A visor reaches out over the child from a robot's head. Inside its cap, this part carries the lamps, the height sensor and both halves of the cap. Datum: the cap's centre; y forward.
- Support: a flat steel tube, 90 mm wide, comes from behind and ends at y −42. The part lies on its top.
- Cap above: M4 at x ±28, y 58. Its inside leaves an oval of about 140 × 172 mm.
- Diffuser below: M3 at x 0, y 48 and −32.
- Height sensor, hanging below: M3 at x ±22, y 68.
- Two lamp boards, hanging below: M3 at x ±42, y 34 and −26.
- A hand may lean on the cap's middle with 150 N, and now and then on its front edge, y 125.
- 300 a year.

Everything is fixed at one level, so a flat plate does the job, and each screw can have its own pressed-in nut or standoff. I laser-cut it from 3.04 mm DC01, a steel soft enough for pressing them in and easy to weld to the tube.

It is 116 × 156 mm with 48 mm corners, to follow the cap's oval. The rear 36 mm lie on the tube and are welded.

A hand in the middle bends it at the tube's end with 150 × 42 mm = 6.3 N m. On a section modulus of about 174 mm³ that is 36 MPa. At the cap's front edge it would be about 145 MPa, close to where this steel starts to yield, so that case needs a load test.

Eight 4.2 mm holes serve the M3 hardware and two of 5.4 mm the cap's M4 nuts. It is powder coated with the stalk.

CAD program (CadQuery, mm):

```python
"""Crown plate. Here -y is forward, so every y has the opposite sign to the brief's; z = 0 lies on the tube."""

import cadquery as cq

CROWN_T = 3.04  # the plate inside the cap, 11 gauge
CAP_Y = -460
CLINCH = {3: 4.2, 4: 5.4, 6: 8.7}  # holes for self-clinching nuts
TREAD_Y = -528
LAMP_SCREW = 30
CROWN_W, CROWN_L, CROWN_CORNER = 116, 156, 48
CAP_LAMP_X = 42
CAP_LAMP_Y = -4
CAP_SCREWS = (28, -58)
GLOW_SCREWS = (-48, 32)
SONAR_Y = TREAD_Y - CAP_Y
SONAR_SCREW = 22


def pair(x, *rest):
    return [(-x, *rest), (x, *rest)]


def four(x, y, cy=0):
    return [(i * x, cy + j * y) for j in (-1, 1) for i in (-1, 1)]


def cap_lamp_screws():
    return four(CAP_LAMP_X, LAMP_SCREW, CAP_LAMP_Y)


plate = (
    cq.Workplane("XY")
    .box(CROWN_W, CROWN_L, CROWN_T, centered=(True, True, False))
    .edges("|Z")
    .fillet(CROWN_CORNER)
    .faces(">Z")
    .workplane(origin=(0, 0, 0))
    .pushPoints([*cap_lamp_screws(), *pair(SONAR_SCREW, SONAR_Y), *[(0, y) for y in GLOW_SCREWS]])
    .hole(CLINCH[3])
    .pushPoints(pair(*CAP_SCREWS))
    .hole(CLINCH[4])
)

result = plate
```
